- Front ring of a dial gauge. It holds the window on the case for good, and must keep it there if a pressure part bursts inside.
- Datum: the window's front face.
- Window: 105.4 mm across, 3 mm thick. Under it is a rubber gasket of 40 Shore A, 107 mm outside and 101 mm inside, which must stay squeezed from 4.7 to 3.8 mm.
- Case flange: 106.4 mm across, its rear face 7.4 mm behind the datum. Behind it the case is 100 mm across, with a 1.2 mm radius in the corner.
- The scale lies 8.4 mm behind the datum and is 78.4 mm across. It must also be readable from an angle.
- Burst load: 0.7 bar on the 101 mm circle pushes the window forward with about 560 N.
- Room: 120 mm across.
- It is the most visible part, used in unheated workshops.
- 20,000 a year.

Nobody needs to reopen this joint, so the ring is rolled shut behind the flange, with no screws or thread to work loose. It is drawn from 0.7 mm stainless steel 304 with a straight skirt, its middle punched out, then polished. It is rolled only once window and gasket are in place.

The bore is 107 mm, which takes the gasket and leaves 0.3 mm round the flange. The lip turns in to 104 mm. It catches 1.2 mm of flange all round and stops 0.8 mm short of the corner radius, so it lies flat. The squeezed gasket pushes the window forward too: with a modulus of about 1.7 MPa, 1.7 × 0.9 / 4.7 on the 713 mm² under the window makes 230 N. In a burst the window thus pushes beside the opening with 790 N / (π × 96.5 mm) = 2.61 N/mm. On the 5.25 mm lever to the skirt that bends a face of 0.5 mm sheet with 6 × 2.61 × 5.25 / 0.5² = 329 MPa, over half as much again as the 210 MPa or so at which soft 304 yields. Such a face may fold open and let the window go. The sheet is therefore 0.7 mm thick, which makes the ring 108.4 mm across. That brings the stress down to 6 × 2.61 × 5.25 / 0.7² = 168 MPa, and samples must prove it.

The opening is 94.5 mm. It overlaps the window by more than 5 mm and leaves 8 mm round the scale for a slanting view. The face rises outwards, so it bears on the window only beside the opening.

The model, in CadQuery:

```python
"""Bezel."""

import math

import cadquery as cq

BEZEL_D, BEZEL_T, OPENING_D, BEZEL_R, BEZEL_DISH = 108.4, 0.7, 94.5, 2, 1
LIP_D, LIP_R = 104, 0.3  # rolled behind the flange
CASE_T = 0.6
FLANGE_Z = 32
GASKET_T = 4.7
GASKET_SQUEEZE = 0.9
WINDOW_T = 3
WINDOW_Z = FLANGE_Z + GASKET_T - GASKET_SQUEEZE
BEZEL_SKIRT = WINDOW_Z + WINDOW_T - FLANGE_Z + CASE_T
inner_d = OPENING_D
skirt = BEZEL_SKIRT

bore = BEZEL_D / 2 - BEZEL_T
dish_x = OPENING_D / 2 + 1
slope = math.atan2(BEZEL_DISH, bore - dish_x)

# centres of the bends, shared by the inside and outside faces of the sheet
foot = (dish_x - BEZEL_R * math.tan(slope / 2), BEZEL_R)
brow = (bore - BEZEL_R, BEZEL_DISH - BEZEL_R * math.tan(math.pi / 4 + slope / 2))
lip = (bore - LIP_R, -skirt + LIP_R)


def on_bend(centre, radius, angle):
    """The point of a bend at an angle in radians."""
    return (centre[0] + radius * math.cos(angle), centre[1] + radius * math.sin(angle))


up, down = math.pi / 2 + slope, -math.pi / 2 + slope

result = (
    cq.Workplane("XZ")
    # inside face, from the opening to the lip
    .moveTo(inner_d / 2, 0)
    .lineTo(foot[0], 0)
    .tangentArcPoint(on_bend(foot, BEZEL_R, down), relative=False)
    .lineTo(*on_bend(brow, BEZEL_R, up))
    .tangentArcPoint((bore, brow[1]), relative=False)
    .lineTo(bore, lip[1])
    .tangentArcPoint((lip[0], -skirt), relative=False)
    .lineTo(LIP_D / 2, -skirt)
    # outside face, back to the opening
    .lineTo(LIP_D / 2, -skirt - BEZEL_T)
    .lineTo(lip[0], -skirt - BEZEL_T)
    .tangentArcPoint((BEZEL_D / 2, lip[1]), relative=False)
    .lineTo(BEZEL_D / 2, brow[1])
    .tangentArcPoint(on_bend(brow, BEZEL_R + BEZEL_T, up), relative=False)
    .lineTo(*on_bend(foot, BEZEL_R - BEZEL_T, down))
    .tangentArcPoint((foot[0], BEZEL_T), relative=False)
    .lineTo(inner_d / 2, BEZEL_T)
    .close()
    .revolve(360, (0, 0, 0), (0, 1, 0))
)
```
